This hook hangs a 63 g hand-held pipette on the index finger and takes up to 50 N upward when a careless thumb presses the button. Measured from the handle's shoulder and the pipette's axis, it holds to a neck 17.7 mm across, narrowing to 17.4 mm at 12.7 mm up, where an 18.3 mm head begins; a 13 mm wide keel backs the neck, two pusher tabs (8.5 mm long, 18.9 mm across, 5.7 to 6.95 mm behind the axis) slide 8 mm up from the shoulder and must stop there, and a 4 mm wide window tongue to be retained stands 1 mm up, 9.3 to 10.3 mm to one side. A separate cover with pegs 15.5 and 25 mm forward closes the top, the 17.6 mm button sinks to 23 mm up, and 100,000 a year are wiped with 70% ethanol.

The hook has to pass a head wider than the neck and then hold against the finger. Its collar is open at the back, so it can spread by the 0.4 mm a side that the head overlaps the bore. A step then sits 0.2 mm under the head. Averaged over the front half ring, a straight pull of 50 N / (π × 8.95 × 0.4 mm²) is about 4.4 MPa.

The finger pushes about 22 mm forward of the axis, so the hook tips until its back edge bears on the shoulder, 8.5 mm behind the axis. The half ring's centre is 5.7 mm forward, so the step carries 50 N × (22 + 8.5) / (5.7 + 8.5), about 107 N. That makes 9.5 MPa, still well under the 40 MPa or so at which ASA yields. The 12.5 mm of close bore steadies the hook, but as it is open at the back I don't count on it for the tilt. A slot fits the keel with 0.05 mm a side and stops the hook turning.

Grooves 16.5 mm long leave the 8.5 mm tabs their 8 mm, and their upper ends are the stop. A notch at the foot covers the window's tongue.

I mould it in ASA. The thick horn is hollowed from above to a wall of about 1.7 mm under the finger, with a ledge and two bosses for the cover. Its sides stay 3 to 3.7 mm thick just below the ledge, so they may show sink marks. Ethanol on the strained collar is to be tested.

CAD program (FreeCAD, mm):

```python
"""Finger hook.

X runs up the pipette's axis from the end of the tip cone, so the handle's shoulder lies at x = 185.3.
The hook points forward, to +Z, and the window's tongue lies on the -Y side."""

import math
import FreeCAD as App
import Part
from FreeCAD import Vector

DRAFT = 0.01  # mm a mm
PLAY = 0.1
HANDLE_X = 106
SHOULDER_X = 185.3
SEAM_Z = -8.5
HANDLE_ROWS = [(HANDLE_X, 10.6, 10.8, 15.1), (126, 11.2, 11.6, 15.7), (146, 11.5, 12, 16.2), (166, 11.5, 12, 16.6), (SHOULDER_X, 11.5, 11.8, 17)]
NECK_R, CATCH_X, CATCH, KEEL = 8.7, 198, 0.45, 6.5
HOOK_STEP = CATCH_X - 2 * PLAY
VESTIGE, HOOK_GATE_Z = 0.6, 10  # room for what is left of a gate, and where the hook's lies
PANE_Y = -11.2
PANE = 1.3
TONGUE = 1.2
HOOK_ROWS = [(SHOULDER_X, 11.8, SHOULDER_X, 0, 11.5), (189, 11.8, 191, 0, 11.5), (192.7, 11.8, 196.6, 0, 11.5), (196.4, 11.9, 201.8, 0.7, 11.4),
             (200, 12.7, 205.9, 3.8, 11.1), (203.2, 14.7, 208.7, 8.9, 10.5), (205.4, 17.8, 210.2, 14.7, 9.6), (206.4, 21.7, 210.4, 20.7, 8.7),
             (205.9, 25.8, 209, 26.4, 7.9), (203.9, 29.5, 206, 31, 7.1), (200.6, 32.1, 201.8, 33.9, 6), (197, 33.4, 197.4, 34.7, 4.1),
             (194.8, 34, 194.8, 34.6, 1.5)]
HOOK_TOP = [(204.2, SEAM_Z), (207.5, 0.5), (210.4, 9.5), (211.7, 19), (210.8, 26), (208, 30.8), (204, 34), (199.3, 35.6), (195.7, 34.3), (194.5, 33)]
COVER_TOP = [(210.6, 10.4), (212.3, 19.5), (211.5, 26.2), (208.7, 31.3), (202.9, 35.4)]
COVER_HALF, COVER = (8.2, 4.2), 1.3
PEGS, PEG_D, PEG_X = (15.5, 25), 2, 208.2
EJECT = 8
TAB_X, TAB_LENGTH, TAB_TOP = SHOULDER_X + EJECT, 8.5, -5.7
GROOVE_END, GROOVE_ROOF = TAB_X + TAB_LENGTH, TAB_TOP + PLAY
TAB_GATE_Y, TAB_GATE_D, RELIEF, SHUT_OFF = 8, 1.1, 0.3, 4  # the pusher's gate, and the least depth and the lean of the hook's channel over it


def outline(x, *corners):
    """A flat outline at x through corners (y, z), or (y, z, radius) where they are rounded."""
    points = [Vector(x, c[0], c[1]) for c in corners]
    count = len(points)
    ends = []
    for k, corner in enumerate(corners):
        p = points[k]
        if len(corner) == 2:
            ends.append([p])
            continue
        radius = corner[2]
        back = (points[k - 1] - p).normalize()
        onward = (points[(k + 1) % count] - p).normalize()
        half = back.getAngle(onward) / 2
        reach = radius / math.tan(half)
        middle = (back + onward).normalize() * (radius / math.sin(half) - radius)
        ends.append([p + back * reach, p + middle, p + onward * reach])
    edges = []
    for k, end in enumerate(ends):
        if len(end) == 3:
            edges.append(Part.Arc(*end).toShape())
        edges.append(Part.LineSegment(end[-1], ends[(k + 1) % count][0]).toShape())
    return Part.Wire(edges)


def across(flat, y0, y1):
    """Extrudes a face of (x, z) from y0 to y1."""
    return flat.translated(Vector(0, y0, 0)).extrude(Vector(0, y1 - y0, 0))


def block(xs, ys, zs):
    """A block between limits."""
    return Part.makeBox(xs[1] - xs[0], ys[1] - ys[0], zs[1] - zs[0], Vector(xs[0], ys[0], zs[0]))


def spline(points, parameters=None):
    """A curve through the points."""
    curve = Part.BSplineCurve()
    if parameters:
        curve.interpolate(Points=points, Parameters=parameters)
    else:
        curve.interpolate(Points=points)
    return curve


def oval(middle, upward, half, up, down):
    """The grip's section: nearly elliptic above its widest line, fuller below."""
    points = []
    for k in range(2, 23):
        c, s = math.sin(k * math.pi / 12), -math.cos(k * math.pi / 12)
        high, power = (up, 2.3) if s > 0 else (down, 3)
        r = (abs(c) ** power + abs(s) ** power) ** (-1 / power)
        points.append(middle + Vector(0, half * r * c, 0) + upward * (high * r * s))
    curve = spline(points, [float(k) for k in range(21)])
    return Part.Wire([curve.toShape(), Part.LineSegment(points[-1], points[0]).toShape()])


def beneath(curve, *corners, inset=0.0):
    """The side outline bounded by a spline, moved toward the finger by inset, and by straight lines through the corners."""
    guide = spline([Vector(x, 0, z) for x, z in curve])
    edge = guide.toShape()
    length = guide.length()
    points = []
    for k in range(13):
        u = guide.parameterAtDistance(length * k / 12, guide.FirstParameter)
        tangent = edge.tangentAt(u)
        points.append(edge.valueAt(u) + Vector(-tangent.z, 0, tangent.x) * inset)
    lines = Part.makePolygon([points[-1]] + [Vector(x, 0, z) for x, z in corners] + [points[0]])
    return Part.Face(Part.Wire([spline(points).toShape()] + lines.Edges))


def horn(wall=0.0):
    """The hook's flowing body, or the room that lies a wall inside it."""
    rails = [spline(points, [float(k) for k in range(len(points))])
             for points in ([Vector(r[0], 0, r[1]) for r in HOOK_ROWS], [Vector(r[2], r[4], r[3]) for r in HOOK_ROWS])]
    (_, _, up, down), sections = HANDLE_ROWS[-1], []
    for k in range(2 * len(HOOK_ROWS) - 1):
        under, widest = [rail.value(k / 2) for rail in rails]
        middle = Vector(widest.x, 0, widest.z)
        depth = (under - middle).Length
        if not wall or depth > wall + 0.5:
            upward = (under - middle).normalize()
            sections.append(oval(middle, upward, widest.y - wall, depth - wall, depth * down / up + wall))
    return Part.makeLoft(sections, True, False, False, 8)


def cover_plan(x, inset):
    """The hook cover as seen along the axis, drawn at x."""
    (root, tip), low, high = [half - inset for half in COVER_HALF], COVER_TOP[0][1] + inset, COVER_TOP[-1][1] - 4 * inset
    return outline(x, (-root, low, 1.5), (root, low, 1.5), (tip, high, 2), (-tip, high, 2))


def over_cover(inset):
    """The side outline of all that lies above the cover's face, lowered by inset."""
    x, z = COVER_TOP[-1]
    return beneath(COVER_TOP, (x + 1, z + 2), (220, z + 2), (220, 8), (COVER_TOP[0][0] - 2, 8), inset=inset)


def hook_pocket(wall, inset):
    # the hollow under the cover
    pocket = Part.makeLoft([cover_plan(198, inset + 0.3), cover_plan(216, inset)], True)
    return pocket.common(horn(wall))


def hook_lower_room():
    # the hook's bore, the grooves for the pusher's tabs and a notch over the window's tongue and its gate
    def grooves(x):
        d = DRAFT * (GROOVE_END - x)
        half = [(9.6 + d, GROOVE_ROOF + d), (9.6 + d, -7.05 - d), (8.4 + d, -7.05 - d), (8.4 + d, -10)]
        return outline(x, *half, *[(-y, z) for y, z in half[::-1]])

    # a channel in the grooves' roof clears the pusher's gate; it leans where it opens into the well, for the mould to shut on
    def relief(x):
        d = DRAFT * (GROOVE_END - x)
        half = TAB_GATE_Y + TAB_GATE_D / 2 + 2 * PLAY + d
        top = GROOVE_ROOF + RELIEF + d + math.tan(math.radians(SHUT_OFF)) * (GROOVE_END - max(x, HOOK_STEP))
        return outline(x, (half, -7), (half, top), (-half, top), (-half, -7))

    bore = Part.makeCone(NECK_R + 0.05, NECK_R + 0.24, HOOK_STEP - SHOULDER_X, Vector(HOOK_STEP, 0, 0), Vector(-1, 0, 0))
    room = bore.multiFuse([
        Part.makeLoft([grooves(SHOULDER_X), grooves(GROOVE_END)], True, True),
        Part.makeLoft([relief(x) for x in (SHOULDER_X, HOOK_STEP, GROOVE_END)], True, True),
        block((SHOULDER_X, SHOULDER_X + TONGUE - 2 * PLAY + VESTIGE), (PANE_Y + PANE - 0.45, -8), (-2.1, 2.1)),
        # a pocket sinks the hook's gate under the face that sits on the handle's shoulder
        block((SHOULDER_X, SHOULDER_X + VESTIGE), (-1.4, 1.4), (NECK_R - 1, HOOK_GATE_Z + 1.1)),
    ])
    return room.removeSplitter()


def make_finger_hook():
    recess = Part.Face(cover_plan(198, -PLAY)).extrude(Vector(216 - 198, 0, 0))
    recess = recess.common(across(over_cover(COVER), -10, 10))

    pocket = hook_pocket(1.7, 0.9)
    pocket = pocket.cut([Part.makeCone(2.1, 1.9, 216 - 198, Vector(198, 0, z), Vector(1, 0, 0)) for z in PEGS])

    hook = horn().common(across(beneath(HOOK_TOP, (180, 30), (180, SEAM_Z)), -13, 13))
    # the long edge round the outer face
    rim = max([e for e in hook.Edges if e.BoundBox.XMax > SHOULDER_X + 5], key=lambda e: e.Length)
    hook = hook.makeFillet(0.5, [rim])
    hook = hook.cut([recess, pocket])
    hook = hook.cut([Part.makeCylinder(PEG_D / 2, 216 - (PEG_X - 0.3), Vector(PEG_X - 0.3, 0, z), Vector(1, 0, 0)) for z in PEGS])
    hook = hook.cut(hook_lower_room())
    # the well round the stem ends in a step that catches under the neck's head; a slot takes the keel
    hook = hook.cut(Part.makeCone(NECK_R + CATCH + 0.25, NECK_R + CATCH + 0.05, 214 - HOOK_STEP, Vector(214, 0, 0), Vector(-1, 0, 0)))
    hook = hook.cut(block((HOOK_STEP, 210), (-KEEL - 0.05, KEEL + 0.05), (-10, -4)))
    return hook.removeSplitter()


result = make_finger_hook()
Part.show(result)
```
